Design the top cover of a hobby quadcopter, 30,000 a year. Millimetres from the seam's centre, z up, nose -y; arms lie diagonally (r outward, u anticlockwise). The lower shell's rim is 136 round, its arms 45, 36, 30, 27 wide at r 65, 95, 125, 150, with 39 rounds at r 190, where 28 motors stand through. 2.2 screws rise through collars (5.2 bore, 1.2 high) at r 112 and 171, (±48, ±35), (±60, 0). Locating holes of 2: (±8, 64.4), (±28.5, 59), (±33.5, -60.8). A 50 satellite receiver hangs by screws at (±21, 0), board top z 18.1, over a 70 square foil at z 14.5. Hold each speed controller down at z -1.8: (104.8, -8.2), (155, ±8.2); its air enters above, inside r 97. Lamp necks of 7.4 cross at (±21, -60, 2.5); in front of them the lamps' bowls widen from 10 to 19.4 over a length of 10.4. Propellers sweep above z 25, outside r 76. Dry outdoor use; each arm lifts 9 N.

One ABS moulding, 1.5 mm thick, does all these jobs. Everything on it points up or down, so a two-plate mould parting at the seam makes it without slides.

Fourteen bosses, 4.8 mm across with 1.7 mm pilots, enter the collars with 0.2 mm of play a side. Six 1.8 mm pins locate the rim. Slim posts reach below the seam to press on the speed controllers.

The dome rises to 34.5 mm, which gives the receiver and its two bosses room. Round it stands a 55 mm ring with eight ribs. Their edges end level at z 14.5 and carry the foil out to its sides and corners. The dome stays clear of the propellers, which come no nearer than r 76.

Four slots in each shoulder of an arm, from r 79.5 to 96, take in propeller air. The motor holes are 30.2 mm at their narrowest, so the turning 28 mm bells have 1.1 mm all round. Arched notches at the front close over the lamp necks.

The part in CadQuery (millimetres):

```python
"""Upper shell."""

import math
import cadquery as cq

WALL = 1.5
RIB = 1.0
DRAFT = 1.0
ROOT = 0.4  # radius at the foot of a rib or ring
PLAY = 0.2  # between two mouldings that fit into each other
LEAD_IN = 0.4  # on pins, bosses and their holes
MOTOR_R = 190
ARM_ANGLES = (-135, -45, 45, 135)  # front left, front right, rear right, rear left, as seen from the front
ARM_ROWS = (  # r, half width, height above and depth below the seam, fullness above and below
    (34, 26.0, 19.2, 17.5, 0.55, 0.70),
    (65, 22.4, 17.8, 16.5, 0.56, 0.70),
    (95, 18.2, 15.8, 14.4, 0.58, 0.70),
    (125, 15.2, 13.4, 12.0, 0.60, 0.72),
    (150, 13.6, 11.6, 10.0, 0.64, 0.76),
    (163, 13.8, 10.4, 9.0, 0.68, 0.80),
    (173, 15.6, 9.4, 8.6, 0.76, 0.84),
    (182, 18.3, 9.0, 8.5, 0.86, 0.88),
    (MOTOR_R, 19.5, 9.0, 8.5, 0.90, 0.90),
)
ARM_SECTIONS = 21
SAUCER_R = 68
SAUCER_TOP = ((67.7, 9), (63, 12.4), (46, 15.6))  # control points from the rim to the foot of the dome
DOME_TOP = 34.5
DOME_R = 65
DOME_BLEND = 3  # at the foot of the dome
ARM_BLEND = 2  # where the arms meet saucer and dome
VENT_R = (79.5, 85, 90.5, 96)
VENT_W = 1.6
VENT_U = (0.44, 0.88)  # the slots' ends, as shares of the arm's half width
POD_HOLE = 30
PILOT = 1.7
PILOT_DEPTH = 6
BOSS = 4.8
WELL_COLLAR = 1.2  # stands above the seam and centres the upper boss
ARM_SCREW_R = (112, 171)
ROOT_SCREW = (48, 35)
SIDE_SCREW_X = 60
RIM_PINS = ((8, 64.4), (-8, 64.4), (28.5, 59), (-28.5, 59), (33.5, -60.8), (-33.5, -60.8))
RIM_PIN = 1.8
RIM_PIN_LENGTH = 2.2
RIM_BOSS = 4.2
ARM_RIBS = ((65, 10), (104.8, 9))  # r, and height of the rib's edge
BAY_FRONT = -60
LAMP_X = 21
LAMP_Z = 2.5
LAMP_D = 19.4
LAMP_DEPTH = 10.4
LAMP_BACK = 10  # flat back of the bowl
LAMP_NECK = 7.4
THIN_T = 1.2  # the smaller boards
ESC_Z = -3
ESC_RIB_R = 104.8
ESC_HOLD = ((ESC_RIB_R, -8.2), (155, 8.2), (155, -8.2))  # the upper shell's posts bear here
FOIL_Z = 14.5
FOIL_RIBS = ((36, 0), (45, 45))  # end and angle of the ribs that carry its sides and corners
GPS_CAN = (20, 15, 2.4)  # the receiver's shield, level with the ring: the foil is stuck to it, and grounded by it
GPS_Z = FOIL_Z + GPS_CAN[2]
GPS_SCREW_R = 21
GPS_SCREW_ANGLES = (0, 180)
GPS_RING = 55


def tan(degrees):
    return math.tan(math.radians(degrees))


def polar(radius, degrees):
    return radius * math.cos(math.radians(degrees)), radius * math.sin(math.radians(degrees))


def on_arm(angle, r, u=0):
    """x and y of a place on the arm that points along angle."""
    (a, b), (c, d) = polar(r, angle), polar(u, angle + 90)
    return a + c, b + d


def corners(x, y):
    """A place mirrored into the four quarters, in the order of the arms."""
    return [(-x, -y), (x, -y), (x, y), (-x, y)]


def row_at(rows, x):
    """The row at x, on curves that pass through the given rows without overshooting them."""
    rates = [[(v - u) / (b[0] - a[0]) for u, v in zip(a, b)] for a, b in zip(rows, rows[1:])]
    slopes = [rates[0], *([2 * p * q / (p + q) if p * q > 0 else 0 for p, q in zip(a, b)] for a, b in zip(rates, rates[1:])), rates[-1]]
    k = min(max(sum(row[0] <= x for row in rows) - 1, 0), len(rows) - 2)
    h = rows[k + 1][0] - rows[k][0]
    t = (x - rows[k][0]) / h
    return [(1 + 2 * t) * (1 - t) ** 2 * a + t * (1 - t) ** 2 * h * p + t * t * (3 - 2 * t) * b + t * t * (t - 1) * h * q
            for a, b, p, q in zip(rows[k], rows[k + 1], slopes[k], slopes[k + 1])]


def peg(d, start, end, draft=DRAFT, lead=0):
    """A drafted round along z: diameter d at height start, growing toward height end. lead chamfers it at the start."""
    way, wide = math.copysign(1, end - start), d / 2 + abs(end - start) * tan(draft)
    tip = [(d / 2 - lead, start), (d / 2, start + way * lead)] if lead else [(d / 2, start)]
    return (
        cq.Workplane("XZ")
        .polyline([(0, start), *tip, (wide, end), (0, end)])
        .close()
        .revolve(360, (0, 0), (0, 1))
    )


def fin(length, thickness, start, end, draft=DRAFT / 2):
    """A drafted rib along x: length by thickness at height start, growing toward height end."""
    grow = 2 * abs(end - start) * tan(draft)
    return (
        cq.Workplane(cq.Plane((0, 0, end), (1, 0, 0), (0, 0, start - end)))
        .rect(length + grow, thickness + grow)
        .extrude(abs(start - end), taper=draft)
    )


def copies(part, places):
    """The part at each of the places, which are points or locations."""
    return cq.Workplane("XY").pushPoints(places).eachpoint(lambda place: part.val().moved(place))


def turned(x, y, z=0, angle=90):
    return cq.Location((x, y, z), (0, 0, 1), angle)


ARMS = [turned(0, 0, 0, angle) for angle in ARM_ANGLES]
LAMPS = [(-LAMP_X, 0), (LAMP_X, 0)]
BODY_SCREWS = [*corners(*ROOT_SCREW), (SIDE_SCREW_X, 0), (-SIDE_SCREW_X, 0)]
BODY_PILOTS = (14.5,) * 4 + (9.5,) * 2  # cored up to the roof
GPS_SCREWS = [polar(GPS_SCREW_R, a) for a in GPS_SCREW_ANGLES]
PAST = 0.5  # how far a shell's room reaches past the seam


def on_all_arms(part):
    return copies(part, ARMS)


def arm_section(r, wall, whole=True):
    """The shell's section across an arm at r, or the half of it that the motor pod is turned from."""
    _, half, high, _, full, _ = row_at(ARM_ROWS, r)
    half, top = half - wall, high - wall
    base = -PAST if wall else 0
    flank = [(half, base), (half - full * top * tan(3 * DRAFT), full * top), (full * half, top), (0, top)]
    section = cq.Workplane("YZ", origin=(r, 0, 0)).bezier(flank)
    if whole:
        section = section.bezier([(-u, z) for u, z in reversed(flank)])
    else:
        section = section.lineTo(0, base)
    return section.close()


def arm_body(wall=0):
    """An arm along x with its round motor pod: the outside, or with a wall the room in it."""
    first = ARM_ROWS[0][0] - wall
    radii = [first + (MOTOR_R - first) * k / (ARM_SECTIONS - 1) for k in range(ARM_SECTIONS)]
    arm = cq.Solid.makeLoft([arm_section(r, wall).val() for r in radii])
    pod = arm_section(MOTOR_R, wall, whole=False).revolve(180, (0, 0), (0, -1))
    return cq.Workplane(obj=arm).union(pod)


def bezier_start(points, t):
    """Control points of a Bezier curve's part from its start to the parameter t."""
    start = []
    while points:
        start.append(points[0])
        points = [(a + (c - a) * t, b + (d - b) * t) for (a, b), (c, d) in zip(points, points[1:])]
    return start


def dome_blend(curve):
    """Where the blend at the foot of the dome touches the dome, and the saucer's curve from the rim to the blend."""
    x, z = curve[-1]
    chord = math.hypot(x, z - DOME_TOP)
    drop = math.sqrt(DOME_R**2 - chord**2 / 4) / chord
    cx, cz = x / 2 + (z - DOME_TOP) * drop, (z + DOME_TOP) / 2 - x * drop  # centre of the dome's arc
    low, high = 0.5, 1.0
    for _ in range(60):
        t = (low + high) / 2
        rest = bezier_start(curve, t)
        (a, b), (c, d) = rest[-2:]
        length = math.hypot(c - a, d - b)
        bx, bz = c + DOME_BLEND * (d - b) / length, d - DOME_BLEND * (c - a) / length  # centre of the blend
        if math.hypot(bx - cx, bz - cz) > DOME_R + DOME_BLEND:
            low = t
        else:
            high = t
    share = DOME_R / (DOME_R + DOME_BLEND)
    return (cx + (bx - cx) * share, cz + (bz - cz) * share), rest


def saucer_body(wall=0):
    """The round middle of the shell, which carries the dome."""
    base = -PAST if wall else 0
    flank, brow, inner = SAUCER_TOP
    curve = [(SAUCER_R - wall, base), (flank[0] - wall, flank[1] - wall * 0.6), (brow[0] - wall * 0.6, brow[1] - wall), (inner[0] - wall * 0.6, inner[1] - wall * 0.95)]
    section = cq.Workplane("XZ").moveTo(0, DOME_TOP - wall)
    if wall:
        section = section.radiusArc(curve[-1], DOME_R - wall)
    else:
        touch, curve = dome_blend(curve)
        section = section.radiusArc(touch, DOME_R).radiusArc(curve[-1], -DOME_BLEND)
    return (
        section
        .bezier(curve[::-1])
        .lineTo(0, base)
        .close()
        .revolve(360, (0, 0), (0, 1))
    )


def lamp_notch():
    """Seat of one lamp's neck in the front bulkhead, and the room for its bowl; open toward the seam."""
    def outline(depth, d):
        return (
            cq.Workplane("XZ", origin=(0, BAY_FRONT - depth, 0))
            .moveTo(-d / 2 - 0.2, -PAST)
            .lineTo(d / 2 + 0.2, -PAST)
            .lineTo(d / 2, LAMP_Z)
            .threePointArc((0, LAMP_Z + d / 2), (-d / 2, LAMP_Z))
            .close()
        )

    sizes = ((0, LAMP_BACK + 1.2), (LAMP_DEPTH * 0.3, LAMP_D - 3), (LAMP_DEPTH * 0.7, LAMP_D + 0.4), (LAMP_DEPTH, LAMP_D + 0.8))
    bowl = cq.Solid.makeLoft([outline(depth, d).val() for depth, d in sizes], True)
    neck = outline(1, LAMP_NECK + PLAY).extrude(-WALL - 2)
    return cq.Workplane(obj=bowl).union(neck)


def upper_skin():
    def joins_arm(edge):
        """Whether an edge is one of those where an arm meets saucer or dome."""
        c = edge.Center()
        return edge.geomType() != "CIRCLE" and c.z > 0.1 and abs(c.y) > 1 and math.hypot(c.x, c.y) < SAUCER_R

    return saucer_body().union(on_all_arms(arm_body())).edges().filter(joins_arm).fillet(ARM_BLEND)


def screw_boss(top, root, deep=PILOT_DEPTH, lead=0):
    """A boss with its pilot hole, from its free end at height top to height root."""
    pilot = peg(PILOT - 2 * (deep - PILOT_DEPTH) * tan(DRAFT / 2), top + deep, top, DRAFT / 2)
    return peg(BOSS, top, root, DRAFT / 2, lead).cut(pilot)


def upper_arm_room():
    """The room in one upper arm, less its ribs, bosses and posts."""
    room = arm_body(WALL).cut(copies(fin(44, RIB * 0.9, 0, 10), [turned(r, 0, z) for r, z in ARM_RIBS]))
    for r in ARM_SCREW_R:
        boss = screw_boss(0, 20, row_at(ARM_ROWS, r)[2] - WALL - 0.4, LEAD_IN)
        room = room.cut(boss.translate((r, 0, 0)))
    return room.cut(copies(peg(2, 0, 15), ESC_HOLD))


def receiver_ring():
    """Stands in the dome, round the satellite receiver."""
    return peg(GPS_RING, FOIL_Z, DOME_TOP, DRAFT / 2).cut(
        peg(GPS_RING - 2 * RIB - 0.4, DOME_TOP + 1, FOIL_Z - 1, DRAFT / 2)
    )


def upper_fittings():
    """What stands in the middle of the upper shell."""
    fittings = cq.Workplane("XY")
    start = (GPS_RING - RIB) / 2
    for end, angle in FOIL_RIBS:
        places = [turned(*polar((start + end) / 2, a), 0, a) for a in range(angle, angle + 360, 90)]
        fittings = fittings.union(copies(fin(end - start, RIB, FOIL_Z, DOME_TOP), places))
    fittings = fittings.union(copies(screw_boss(GPS_Z + THIN_T, DOME_TOP, 10), GPS_SCREWS))
    for (x, y), deep in zip(BODY_SCREWS, BODY_PILOTS):
        fittings = fittings.union(screw_boss(0, 20, deep, LEAD_IN).translate((x, y, 0)))
    side_ribs = [(side * (SIDE_SCREW_X + 5.6), 0) for side in (-1, 1)]
    # flat wall behind each lamp, out to the shell
    bulkheads = [(x, BAY_FRONT + WALL - 6) for x, _ in LAMPS]
    return (
        fittings
        .union(copies(fin(7, RIB, WELL_COLLAR + 0.3, 12), side_ribs))
        .union(copies(peg(RIM_BOSS, 0, 14, DRAFT / 2), RIM_PINS))
        .union(copies(fin(LAMP_D - 2, 12, 0, 14), bulkheads))
    )


def upper_room():
    def at_ring_foot(edge):
        """Whether an edge is one of the two circles where the ring meets the dome."""
        box = edge.BoundingBox()
        return box.zmin > FOIL_Z + 1 and box.zlen < 0.5

    return (
        saucer_body(WALL)
        .cut(receiver_ring())
        .edges()
        .filter(at_ring_foot)
        .fillet(ROOT)
        .union(on_all_arms(upper_arm_room()))
        .cut(upper_fittings())
    )


def upper_pins():
    """What stands out below the seam: the locating pins, and the posts that hold the speed controllers down."""
    posts = [on_arm(a, r, u) for a in ARM_ANGLES for r, u in ESC_HOLD]
    return (
        cq.Workplane("XY")
        .union(copies(peg(RIM_PIN, -RIM_PIN_LENGTH, 0, lead=LEAD_IN), RIM_PINS))
        .union(copies(peg(1.8, ESC_Z + THIN_T, 0), posts))
    )


def arm_slots(places, shares):
    """Air slots across both flanks of one arm."""
    slots = cq.Workplane("XY")
    for r in places:
        inner, outer = (share * row_at(ARM_ROWS, r)[1] for share in shares)
        flanks = [turned(r, flank * (inner + outer) / 2) for flank in (-1, 1)]
        slots = slots.union(copies(fin(outer - inner, VENT_W - 0.2, 2, 20, DRAFT), flanks))
    return slots


def upper_openings():
    """Vents in both shoulders of each arm, and the holes that the motors stand in."""
    return (
        cq.Workplane("XY")
        .union(on_all_arms(arm_slots(VENT_R, VENT_U)))
        .union(copies(peg(POD_HOLE, 3, 10, 2 * DRAFT), [on_arm(a, MOTOR_R) for a in ARM_ANGLES]))
    )


def make_upper_shell():
    return (
        upper_skin()
        .cut(upper_room())
        .cut(upper_openings())
        .cut(copies(lamp_notch(), LAMPS))
        .union(upper_pins())
    )


result = make_upper_shell()
```
